Under the cover of a robot's outer arm, this part holds up the roof's port plate, a cable socket and a circuit board. Take x from the tool axis toward the elbow, y from the arm's middle and heights from the rails' top. It stands on one rail, 31.5 to 40 mm off the middle, on M4 threads at x = 167 and 193, y = 35. The port plate lies at height 128.5 on M3 screws at x = 127 and 197, y = ±20.5. Under it hang a conduit's nut, 30 mm across flats, at x = 183, y = 0, and the backs of a socket, a button and two air ports, within x = 127 to 165 and y = −25 to 17. An M20 socket faces the elbow at x = 113, y = −3, height 94; its 18 mm plug must be reached by finger and thumb from above and pushed home with about 50 N. The 42 x 52 mm board stands upright at x = 180.5, height 94, with M3 holes on 34 x 44. Motors 40 mm square stand at x = 135 and 180, up to heights 74 and 66. An M4 earth screw is needed; 200 a year.

All three loads are light but lie on different planes, so one bent sheet of 3 mm DC01 carries them, laser-cut and plated in zinc.

A single leg, 43 mm wide, rises from the rail and leaves the other side open for cables. Its inner face is 26.5 mm off the middle, 6.5 clear of the elbow's motor. Its foot turns outward, so the M4 heads are free from above. The foot's two 4.5 mm holes end only 1.25 mm from its bend, and the M3 threads on the leg's side 2.5 mm from the upper bend's line. Laser-cut in the flat sheet they would be pulled out of round, so these four are drilled after bending and before plating, the foot's from beneath, where the leg is out of the drill's way.

The top carries the port plate on four M3 threads of six turns each. A large window in it lets finger and thumb down to the plug and clears what hangs under the port plate. The strips beside it are 13.5 mm wide together. Left flat, they would bend at 50 × 33 / (13.5 × 3²/6) = 81 MPa under a push on the plug, 33 mm lower, if they shared it evenly. They wouldn't: the strip away from the leg reaches it only round a neck 4 mm wide behind the window. The one on the leg's side, 5.5 mm wide, might see up to 50 × 33 / (5.5 × 3²/6) = 200 MPa, and DC01 may yield from 140. So the leg's upper bend runs on along the top's edge to x = 120, as a flange 15 mm deep; that flange alone bends at 50 × 33 / (3 × 15²/6) = 15 MPa. At the front an apron, 36 mm wide, bends down with a 20.2 mm hole for the socket. It ends at height 79, 5 mm above the nearer motor.

The leg also takes four 4.2 mm holes for the board's pressed-in standoffs, and an M4 thread low down for the earth screw.

The model, in FreeCAD:

```python
"""Top bracket. Stands on the far rail and carries the top plate, the roof, the terminal board and the harness socket.
Heights here are above the robot's table; the rails' top lies at 191."""

import math
import FreeCAD as App
import Part
from FreeCAD import Vector

SHEET, BEND_R = 3, 2
THREADS = {3: (0.5, 3.4), 4: (0.7, 4.5), 5: (0.8, 5.5), 12: (1.75, 13.5)}
STANDOFF_D = 4.2
TERMINAL_BOARD, TERMINAL_BOARD_Z = (42, 52), 285
BOARD_MARGIN = 4
RAIL_Z = 191
COVER_WALL = 2.5
ROOF_Z = 322
FITTING_X = 183
ROOF_SCREWS = [(x, y) for x in (127, 197) for y in (-20.5, 20.5)]
TOP_Z = ROOF_Z - COVER_WALL  # upper face of the top bracket
TOP_XS, TOP_NEAR, LEG_XS, LEG_Y, LEG_TOE = (117, 205), -34, (159, 202), 26.5, 39
TOP_WINDOW = [(132, -10, 8), (144, -14, 12), (178, -8, 18), (FITTING_X, 0, 18), (140, 7, 12), (132, 9, 8)]  # finger and thumb reach the harness plug through it
APRON_X, APRON_HALF, APRON_Z, HARNESS_Y, HARNESS_Z = 113, 18, 270, -3, 285  # the bracket's front, bent down for the harness socket
LEG_SCREWS = [(167, 35), (193, 35)]  # their holes, and the roof screws' on the leg's side, are drilled after bending
FLANGE_X, FLANGE_H = 120, 15  # the leg's upper bend runs on to here, to bear the push on the harness plug
LEG_EARTH = (180, 215)  # x, z
LARGE_SOCKET_M = 20


def polar(r, degrees):
    return r * math.cos(math.radians(degrees)), r * math.sin(math.radians(degrees))


def hull(circles, z=0):
    """The face that wraps the circles (x, y, r), given anticlockwise."""
    normals = [math.degrees(math.atan2(b[1] - a[1], b[0] - a[0]) - math.acos((a[2] - b[2]) / math.dist(a[:2], b[:2])))
               for a, b in zip(circles, circles[1:] + circles[:1])]
    rim = lambda c, angle: Vector(c[0], c[1], z) + Vector(*polar(c[2], angle))
    edges = []
    for k, circle in enumerate(circles):
        start, end = normals[k - 1], normals[k]
        edges.append(Part.Arc(rim(circle, start), rim(circle, start + (end - start) % 360 / 2), rim(circle, end)).toShape())
        edges.append(Part.makeLine(rim(circle, end), rim(circles[(k + 1) % len(circles)], end)))
    return Part.Face(Part.Wire(edges))


def clear(m):
    return THREADS[m][1] / 2


def board_holes(size):
    return [(i * (size[0] / 2 - BOARD_MARGIN), j * (size[1] / 2 - BOARD_MARGIN)) for i in (-1, 1) for j in (-1, 1)]


def rounded(corners):
    """The face with these square corners, each a point and its radius."""
    arcs = []
    for k, (p, r) in enumerate(corners):
        back = (corners[k - 1][0] - p).normalize()
        ahead = (corners[(k + 1) % len(corners)][0] - p).normalize()
        arcs.append((p + back * r, p + (back + ahead) * (r * (1 - math.sqrt(0.5))), p + ahead * r))
    edges = []
    for k, (start, middle, end) in enumerate(arcs):
        edges.append(Part.makeLine(arcs[k - 1][2], start))
        if corners[k][1] > 0:
            edges.append(Part.Arc(start, middle, end).toShape())
    return Part.Face(Part.Wire(edges))


LEG_STANDOFFS = [(sum(LEG_XS) / 2 + x, TERMINAL_BOARD_Z + z) for x, z in board_holes(TERMINAL_BOARD)]
TOP_FAR, TOP_CORNER, TOP_REAR_CORNER = LEG_Y - BEND_R, 6, 18
HARNESS_HOLE = LARGE_SOCKET_M + 0.2
OUTER_R = BEND_R + SHEET


def top_outline():
    z = TOP_Z - SHEET
    return rounded([
        (Vector(TOP_XS[0], TOP_NEAR, z), 3),
        (Vector(TOP_XS[1], TOP_NEAR, z), TOP_REAR_CORNER),
        (Vector(TOP_XS[1], TOP_FAR - 2, z), 0),
        (Vector(LEG_XS[1], TOP_FAR - 2, z), 0),
        (Vector(LEG_XS[1], TOP_FAR, z), 0),
        (Vector(TOP_XS[0], TOP_FAR, z), 3),
    ])


top = top_outline().extrude(Vector(0, 0, SHEET))

# the leg and its flange, bent from one strip
leg = rounded([
    (Vector(FLANGE_X, TOP_FAR - 1, TOP_Z), 0),
    (Vector(FLANGE_X, LEG_Y + SHEET, TOP_Z), OUTER_R),
    (Vector(FLANGE_X, LEG_Y + SHEET, RAIL_Z + SHEET), BEND_R),
    (Vector(FLANGE_X, LEG_TOE, RAIL_Z + SHEET), 0),
    (Vector(FLANGE_X, LEG_TOE, RAIL_Z), 0),
    (Vector(FLANGE_X, LEG_Y, RAIL_Z), OUTER_R),
    (Vector(FLANGE_X, LEG_Y, TOP_Z - SHEET), BEND_R),
    (Vector(FLANGE_X, TOP_FAR - 1, TOP_Z - SHEET), 0),
]).extrude(Vector(LEG_XS[1] - FLANGE_X, 0, 0))
leg = leg.cut(Part.makeBox(LEG_XS[0] - FLANGE_X + 1, LEG_TOE - LEG_Y + 2, TOP_Z - FLANGE_H - RAIL_Z + 1,
                           Vector(FLANGE_X - 1, LEG_Y - 1, RAIL_Z - 1)))
toe_corner = Vector(LEG_XS[1], LEG_TOE, RAIL_Z + SHEET / 2)
leg = leg.makeFillet(TOP_CORNER, [e for e in leg.Edges if (e.CenterOfMass - toe_corner).Length < 0.01])

apron = rounded([
    (Vector(TOP_XS[0], -APRON_HALF, TOP_Z), 0),
    (Vector(APRON_X - SHEET, -APRON_HALF, TOP_Z), OUTER_R),
    (Vector(APRON_X - SHEET, -APRON_HALF, APRON_Z), 0),
    (Vector(APRON_X, -APRON_HALF, APRON_Z), 0),
    (Vector(APRON_X, -APRON_HALF, TOP_Z - SHEET), BEND_R),
    (Vector(TOP_XS[0], -APRON_HALF, TOP_Z - SHEET), 0),
]).extrude(Vector(0, 2 * APRON_HALF, 0))

bracket = top.multiFuse([leg, apron]).removeSplitter()

holes = [hull(TOP_WINDOW, TOP_Z).extrude(Vector(0, 0, -SHEET))]
holes.append(Part.makeCylinder(HARNESS_HOLE / 2, SHEET, Vector(APRON_X, HARNESS_Y, HARNESS_Z), Vector(-1, 0, 0)))
for x, y in ROOF_SCREWS:
    holes.append(Part.makeCylinder(1.5, SHEET, Vector(x, y, TOP_Z - SHEET)))
for x, y in LEG_SCREWS:
    holes.append(Part.makeCylinder(clear(4), SHEET, Vector(x, y, RAIL_Z)))
for (x, z), d in [(p, STANDOFF_D) for p in LEG_STANDOFFS] + [(LEG_EARTH, 4)]:
    holes.append(Part.makeCylinder(d / 2, SHEET, Vector(x, LEG_Y, z), Vector(0, 1, 0)))

result = bracket.cut(holes).removeSplitter()
Part.show(result)
```
